Design the piece that carries a free-running front wheel and its brake disc on a fixed spindle. It belongs to an outdoor flatbed that does 15 km/h.

All distances run inward from the face on which the disc seats.

- Wheel and disc: four M12 × 1.5 knurled studs on a 100 mm circle, 60 mm centring bore. The disc's web is 5 mm thick and the wheel lies on it.
- The disc's hat surrounds the piece with a 130 mm bore.
- Bearing: sealed, 52 mm outside, 37 mm wide, from 11 to 48 mm. It must be held both ways.
- The spindle's M16 nut, on a 34 mm washer, is tightened from the wheel side.
- Fixed screw heads begin at 58 mm.
- Load: 4.2 kN upward at 38 mm, and 300 N m of braking.
- Wet, salted roads.

Quantity: 80 a year.

Bearing seat and spigot must run true to each other, so I turn the piece from C45 and zinc it black. The two open to opposite sides, which takes two chuckings.

The bearing presses into a 51.98 mm bore, 0.02 mm tight; more would close its raceway. Zinc 8 µm thick would make it 0.036 mm tight, so this seat is masked in the bath and stays bare. A shoulder holds it on the wheel side, where the bore narrows to 44 mm. That still passes the 34 mm washer and a socket for the nut. On the other side a circlip sits in a 55 mm groove, and the 70 mm barrel leaves 7.5 mm of wall over it.

The flange is 128 mm across, 1 mm clear of the disc's hat all round, and 12 mm thick to grip the studs' knurls in 13 mm reamed holes. Braking puts 300 N m / 0.05 m / 4 = 1.5 kN on each stud. A 59.9 mm spigot, 11 mm long, centres both disc and wheel. The barrel ends at 55 mm, 3 mm short of the fixed screws.

The part in build123d (millimetres):

```python
"""Hub."""

import math
from functools import cache
from build123d import *

BEARING_PRESS = 0.02
HUB_BEARING = (25, 52, 37)
HUB_BEARING_X, HUB_X, HUB_FACE_X = 437, 430, 485
HUB_BARREL, HUB_FLANGE, HUB_FLANGE_T, HUB_SPIGOT, HUB_BORE = 70, 128, 12, 60, 44
CIRCLIP_D, CIRCLIP_T = 55, 2
STUD_CIRCLE = 100


def sin(degrees):
    return math.sin(math.radians(degrees))


def cos(degrees):
    return math.cos(math.radians(degrees))


def turned(profile):
    """A solid of revolution about z, from (radius, z) corners."""
    with BuildPart() as solid:
        with BuildSketch(Plane.XZ):
            with BuildLine():
                Polyline(*profile, close=True)
            make_face()
        revolve(axis=Axis.Z)
    return solid.part


SPINDLE_NUT_X = HUB_BEARING_X + HUB_BEARING[2]
HUB_BACK_X = HUB_FACE_X - HUB_FLANGE_T
HUB_END_X = HUB_FACE_X + 11
STUD_HOLE = 13
GROOVE_X = (HUB_BEARING_X - CIRCLIP_T - 0.15, HUB_BEARING_X)
STUDS = [(STUD_CIRCLE / 2 * cos(45 + 90 * k), STUD_CIRCLE / 2 * sin(45 + 90 * k)) for k in range(4)]


@cache
def make_hub():
    """Its face is the standard 4 x 100 with a 60 mm spigot.
    z runs outward from the vehicle's middle: the disc seats at z = 485, and the brief's distances run from there toward -z."""
    seat, spigot = (HUB_BEARING[1] - BEARING_PRESS) / 2, HUB_SPIGOT / 2 - 0.05
    outside = [(HUB_BARREL / 2, HUB_X), (HUB_BARREL / 2, HUB_BACK_X), (HUB_FLANGE / 2, HUB_BACK_X), (HUB_FLANGE / 2, HUB_FACE_X), (spigot, HUB_FACE_X), (spigot, HUB_END_X - 1), (spigot - 1, HUB_END_X)]
    inside = [(HUB_BORE / 2, HUB_END_X), (HUB_BORE / 2, SPINDLE_NUT_X), (seat, SPINDLE_NUT_X), (seat, GROOVE_X[1]), (CIRCLIP_D / 2, GROOVE_X[1]), (CIRCLIP_D / 2, GROOVE_X[0]),
              (seat, GROOVE_X[0]), (seat, HUB_X + 1), (seat + 1, HUB_X)]
    with BuildPart() as hub:
        add(turned(outside + inside))
        with Locations(*[(x, y, HUB_FACE_X) for x, y in STUDS]):
            Hole(STUD_HOLE / 2, HUB_FLANGE_T + 1)
    return hub.part


result = make_hub()
```
